In a two-stage planetary reducer this gear takes the torque of the first planet carrier, up to 0.91 N·m, to the three planets of the second stage. The carrier is a printed PETG disc, Ø30 and 4.5 mm thick; measured from its front face, the planets (18 teeth, module 0.7, 25°, centres at 10.5 mm radius) run from 0.3 to 9.9 mm ahead, and the output carrier's face lies at 10.2 mm. Behind, a Ø5 motor shaft reaches through the disc to 0.9 mm short of that front face and turns five times as fast, so it must not be touched. The gear runs greased in a closed housing; 200 a year.

Planets of 18 teeth on a 10.5 mm radius leave room for a sun of 12 teeth. It is small and carries all the torque of its stage, so it is steel, turned, drilled and hobbed from bar.

The teeth run the whole 12.9 mm. Their last 3 mm sit in a matching socket in the carrier, so the hobbed teeth are also the spline and no second cut is needed. There, 0.91 N·m at 4.2 mm radius is 217 N over some 49 mm² of tooth flank, or 4.4 MPa, which PETG bears; glue only holds the gear in place. The other end stops level with the planets, 0.3 mm from the output carrier.

The motor shaft reaches 2.1 mm into the gear, so the bore is Ø5.2. That leaves 0.7 mm under the tooth roots, where the torque makes about 25 MPa of shear, little for steel.

The part in FreeCAD (millimetres):

```python
"""Second sun. z runs forward from the motor's face; the front face of the carrier's disc lies at z = 15.9."""

from math import acos, cos, degrees, pi, radians, sin, tan

import FreeCAD as App
import Part
from FreeCAD import Vector

GAP = 0.3  # end play between gears
PLATE_T = 6
PLATE_SPIGOT = 1.2
MODULE = 0.7
SUN = 12
PLANET_FORM = {"angle": 25, "addendum": 0.9, "dedendum": 1.25, "backlash": 0.04}  # hobbed suns and planets
NARROW_W, PLANET_W = 3.6, 9.6  # the second stage carries five times the torque of the first
CARRIER_T = 4.5
SPLINE_L = 3
CARRIER_BORE = 5.2
STAGE_1 = PLATE_T + PLATE_SPIGOT + GAP
CARRIER_1 = STAGE_1 + NARROW_W + GAP
STAGE_2 = CARRIER_1 + CARRIER_T + GAP
RING_EDGE = 0.2
Z = Vector(0, 0, 1)


def polar(r, angle):
    return Vector(r * cos(radians(angle)), r * sin(radians(angle)), 0)


def line(a, b):
    return Part.LineSegment(a, b).toShape()


def spline(points):
    curve = Part.BSplineCurve()
    curve.interpolate(points)
    return curve.toShape()


def involute(angle):
    return tan(angle) - angle


def toothed(teeth, flank):
    """A wheel with a tooth on +x, from one flank given as (radius, half angle) points from root to tip."""
    rise, fall = ([polar(r, side * half) for r, half in flank] for side in (-1, 1))
    tooth = [
        line(rise[0], rise[1]),
        spline(rise[1:]),
        line(rise[-1], fall[-1]),
        spline(fall[:0:-1]),
        line(fall[1], fall[0]),
        line(fall[0], polar(flank[0][0], 360 / teeth - flank[0][1])),
    ]
    edges = [edge.rotated(Vector(), Z, 360 * k / teeth) for k in range(teeth) for edge in tooth]
    return Part.Face(Part.Wire(edges))


def flank_of(module, teeth, angle, addendum, dedendum, backlash):
    """An involute flank with a radial foot from the root to the base circle."""
    pitch, alpha = module * teeth / 2, radians(angle)
    base, root, tip = pitch * cos(alpha), pitch - dedendum * module, pitch + addendum * module
    half = (module * pi / 2 - backlash) / (2 * pitch) + involute(alpha)
    flank = [(r, degrees(half - involute(acos(base / r)))) for r in (base + (tip - base) * k / 4 for k in range(5))]
    return [(root, flank[0][1])] + flank


def make_cut_gear(teeth, start, end, bore):
    profile = toothed(teeth, flank_of(MODULE, teeth, **PLANET_FORM))
    part = profile.translated(Z * start).extrude(Z * (end - start))
    part = part.cut(Part.makeCylinder(bore / 2, end - start, Z * start))
    for z, way in ((end, -Z), (start, Z)):
        part = part.cut(Part.makeCone(bore / 2 + RING_EDGE, bore / 2, RING_EDGE, Z * z, way))
    return part


result = make_cut_gear(SUN, CARRIER_1 + CARRIER_T - SPLINE_L, STAGE_2 + PLANET_W, CARRIER_BORE)
Part.show(result)
```
